The rotating core of a 4 kW, two-pole, 50 Hz induction motor carries the magnetic flux and holds an aluminium cage that is cast into it. It shrinks onto a Ø37.08 mm magnetic steel shaft seat 120 mm long, and turns inside a stator of Ø80 bore and the same length, which has 24 slots; the gap between them should be 0.4 to 0.6 mm a side. The load is 13.2 N·m at 2,900 rpm and 30 N·m on starting, the core runs hot in dry air, and 6,000 are needed a year.

Changing flux would heat solid steel, so the core is a stack of 0.5 mm laminations, 240 for 120 mm. M400-50A is a normal motor grade, and stamping suits 1.4 million laminations a year.

Ø79.1 leaves a 0.45 mm air gap. The bore is Ø37, which gives 0.08 mm of interference on the shaft.

Twenty pear-shaped slots reach from 24 to 38.6 mm radius. They widen outward, so the teeth between them stay about 5.1 mm wide all the way and the flux is not choked at their roots. A bridge of 0.95 mm closes each slot at the outside and keeps the molten aluminium in. Over the stack's length the slots twist by 15°, one stator slot, which evens out the torque.

The part in CadQuery (millimetres):

```python
"""Rotor core. A stack of laminations, drawn as one block"""

import cadquery as cq

ROTOR_SEAT_D = 37
CORE_X = 165
CORE_L = 120
STATOR_BORE = 80
AIR_GAP = 0.45
STATOR_SLOTS = 24
SLOT_ANGLE = 360 / STATOR_SLOTS
ROTOR_SLOTS, ROTOR_SKEW = 20, SLOT_ANGLE


def across(x):
    """The plane square to the shaft at a station x along it; its own x and y are this program's y and z."""
    return cq.Workplane("YZ", origin=(x, 0, 0))


def rotor_bars():
    """What fills the closed, pear-shaped slots, skewed by one stator slot"""
    slot = (
        cq.Sketch()
        .polygon([(24, -1.2), (38.6, -3.5), (38.6, 3.5), (24, 1.2), (24, -1.2)])
        .vertices("<X")
        .fillet(1.1)
        .reset()
        .vertices(">X")
        .fillet(2.9)
        .reset()
    )
    bar = across(CORE_X).placeSketch(slot).twistExtrude(CORE_L, ROTOR_SKEW)
    return [bar.rotate((0, 0, 0), (1, 0, 0), 360 / ROTOR_SLOTS * k) for k in range(ROTOR_SLOTS)]


stock = 0

core = (
    across(CORE_X)
    .circle(STATOR_BORE / 2 - (AIR_GAP - stock))
    .circle(ROTOR_SEAT_D / 2)
    .extrude(CORE_L)
)
for bar in rotor_bars():
    core = core.cut(bar)

result = core
```
